We need the middle section of a mini servo's case. It joins the gear deck above to the bottom cover below, and must carry the motor's heat to the outside: 1 W continuously, 8.7 W for about 2 s at stall. All sizes in mm; datum is the middle of its lower face.

- Outline 35.4 x 15.1, flush with both neighbours, and 12.8 high.
- The motor can, 12 across, stands upright at x -9.57. It is pushed in from below and must arrive square in the deck's pocket.
- Four 1.6 screws run right through on 31.2 x 11.0.
- A 16.8 x 12.4 circuit board lies at x 5.2. Tongues of both neighbours, 12.6 over their outsides, enter from x -3.6 to 13.6.
- The lead's rubber neck, 5.4 wide, leaves through the +x end wall up to z 2.9. Its flange pulls on that wall with 20 N.

We build 30,000 a year.

Heat decides the material: aluminium 6063 conducts hundreds of times better than a moulding plastic. Everything inside runs straight from end to end, so the piece is sawn from its own extrusion. At 30,000 a year the die is justified.

The motor's cradle is finished to 12.06 mm, 0.03 mm clear of the can. That is close enough to pass heat and to guide the motor square. A 0.4 mm chamfer at the lower end leads it in.

The bay is 12.8 mm wide between 1.15 mm walls, which leaves the board 0.2 mm a side. The four screw channels are 1.8 mm across and open into the main hollow. The die then has one mandrel and no slender separate ones.

After sawing to length only the end faces, the cradle and the lead's notch, 5.4 x 2.9 mm, are machined. The sleeve is then anodised red.

The part in OpenSCAD (millimetres):

```openscad
// Sleeve.

$fn = 96;
eps = 0.01;

function polar(r, angle, centre = [0, 0]) = centre + r * [cos(angle), sin(angle)];

CASE_L = 35.4;
CASE_W = 15.1;
CORNER_R = 0.9;
BASE_H = 1.9;
SLEEVE_H = 12.8;
SCREW_PITCH = [31.2, 11.0];
SCREW_CLEAR_D = 1.8;

// Gears: [module, teeth, shift]
FINE = 0.3;
COARSE = 0.4;
MOTOR_PINION = [FINE, 9, 0.5];
WHEEL_1 = [FINE, 23, -0.3];
PINION_B = [FINE, 10, 0.4];
WHEEL_C = [FINE, 31, -0.2];
PINION_C = [COARSE, 9, 0.55];
WHEEL_OUT = [COARSE, 32, -0.65];

function centre_distance(pinion, wheel) =
    pinion[0] * ((pinion[1] + wheel[1]) / 2 + pinion[2] + wheel[2]);

OUT_AT = [7.1, 0];
C_AT = polar(centre_distance(PINION_C, WHEEL_OUT), 190.4, OUT_AT);
B_AT = polar(centre_distance(PINION_B, WHEEL_C), 137.8, C_AT);
MOTOR_AT = [B_AT[0] - sqrt(pow(centre_distance(MOTOR_PINION, WHEEL_1), 2) - pow(B_AT[1], 2)), 0];
EDGE = 0.1;  // broken outer edges at both ends of the sleeve
MOTOR_D = 12;
SLEEVE_WALL = 1.15;
BAY_X = -4.2;
PORT_WALL = 0.9;
PORT_MOUTH = 1.2;
DIE_R = 0.4;
BAY_W = CASE_W - 2 * SLEEVE_WALL;
BAY_END_X = CASE_L / 2 - SLEEVE_WALL;
MOTOR_BORE_D = MOTOR_D + 0.06;
CRADLE_MOUTH = 0.4;  // the cradle guides the motor square into the deck
LEAD_Z = 3.5;
RELIEF_H = 2.6;
RELIEF_NECK_W = 5.4;

screw_x = SCREW_PITCH[0] / 2;
screw_y = SCREW_PITCH[1] / 2;

module outline(inset = 0) {
    offset(r = CORNER_R - inset)
        square([CASE_L - 2 * CORNER_R, CASE_W - 2 * CORNER_R], center = true);
}

// Electronics bay, rounded at its motor end
module bay() {
    hull() {
        for (y = [-1, 1])
            translate([BAY_X + DIE_R, y * (BAY_W / 2 - DIE_R)])
                circle(DIE_R);
        translate([0, -BAY_W / 2])
            square([screw_x, BAY_W]);
    }
}

// Motor cradle, electronics bay and four open screw channels
module void_section() {
    difference() {
        union() {
            // rounds the ridges on both sides of the motor
            offset(r = -DIE_R) offset(delta = DIE_R) {
                bay();
                translate(MOTOR_AT)
                    circle(d = MOTOR_BORE_D);
                hull()
                    for (y = [-screw_y, screw_y])
                        translate([-screw_x, y])
                            circle(d = SCREW_CLEAR_D);
            }
            translate([screw_x, 0])
                square([2 * (BAY_END_X - screw_x), 2 * screw_y], center = true);
        }
        for (y = [-screw_y, screw_y])
            translate([screw_x, y])
                circle(SCREW_CLEAR_D / 2 + PORT_WALL);
    }
    for (side = [-1, 1])
        translate([screw_x, side * screw_y]) {
            circle(d = SCREW_CLEAR_D);
            rotate(180 + side * 45)
                translate([0, -PORT_MOUTH / 2])
                    square([3, PORT_MOUTH]);
        }
}

module sleeve() {
    difference() {
        hull() {
            linear_extrude(SLEEVE_H)
                outline(EDGE);
            translate([0, 0, EDGE])
                linear_extrude(SLEEVE_H - 2 * EDGE)
                    outline();
        }
        translate([0, 0, -eps])
            linear_extrude(SLEEVE_H + 2 * eps)
                void_section();
        translate([MOTOR_AT[0], MOTOR_AT[1], -eps])
            cylinder(
                h = 2 * CRADLE_MOUTH + eps,
                r1 = MOTOR_BORE_D / 2 + CRADLE_MOUTH + eps,
                r2 = MOTOR_BORE_D / 2 - CRADLE_MOUTH
            );
        translate([CASE_L / 2 - 1.5 * SLEEVE_WALL, -RELIEF_NECK_W / 2, -eps])
            cube([3 * SLEEVE_WALL, RELIEF_NECK_W, LEAD_Z + RELIEF_H / 2 - BASE_H + eps]);
    }
}

sleeve();
```
